This is the cushion at the end of an elbow's travel on a welding arm. A steel dog strikes it squarely, rarely but at full speed.

- Energy of one blow: 40 J. It may squeeze the pad by at most 40%.
- The dog's face spans radii 86 to 130 mm from the elbow axis.
- The pad lies on the arm's face, in a gap of 17 mm below a turning case. The dog covers heights 3 to 17 mm of that gap.
- The block behind it has a dovetail groove, 12 mm wide at the mouth, 16 at the floor and 7 deep, centred on radius 107. Its mouth edges and floor corners are rounded by 2 mm, and it is open toward the case.
- Up to 45 mm are free in the direction of the blow.
- Oil mist and dust are normal.
- 50 a year, with no money for a mould.

Energy sets the volume. Polyurethane takes roughly 2 J per cm³ at 30% squeeze, so 40 J need about 20 cm³, and the pad is 44 x 36 x 14 mm, or 22 cm³. The 14 mm keep it 3 mm clear of the turning case.

The dog covers only 11 of those 14 mm, and 43 of the 44 across. The part that works is 43 x 36 x 11 = 17 cm³, good for 34 J at 30%. A full blow will therefore squeeze it by about a third, under the 40% allowed; this is to be tested.

Without a mould, it is milled from hard polyurethane plate. The tail follows the groove: 12 mm at the neck, 16 at the foot, 7 long. It is bonded in, and the dovetail still keeps the pad from leaving through the groove's mouth if the bond lets go. Toward the case the groove is open, and only the bond holds the pad there, so a loose pad must be bonded again before the arm runs. Radii of 2 mm at the tail's neck keep tears from starting there.

CAD program (OpenSCAD, mm):

```openscad
// Elbow pad.

$fn = 96;

x = [85, 129];
l = 36;
t = 14;
neck = 12;
foot = 16;
depth = 7;
corner = 2;

mid = (x[0] + x[1]) / 2;

// Its corners, from the elbow axis outward.
dovetail = [
    [mid - neck / 2, l],
    [mid - foot / 2, l + depth],
    [mid + foot / 2, l + depth],
    [mid + neck / 2, l]
];

// The dovetail with its foot rounded, on a root that runs into the pad.
module tail() {
    offset(r = corner) offset(delta = -corner)
        polygon(concat(dovetail, [
            [mid + neck / 2, l / 2],
            [mid - neck / 2, l / 2]
        ]));
}

module plan() {
    // Rounds the inner corners at the neck.
    offset(r = -corner) offset(delta = corner)
        union() {
            translate([x[0], 0]) square([x[1] - x[0], l]);
            tail();
        }
}

linear_extrude(height = t) plan();
```
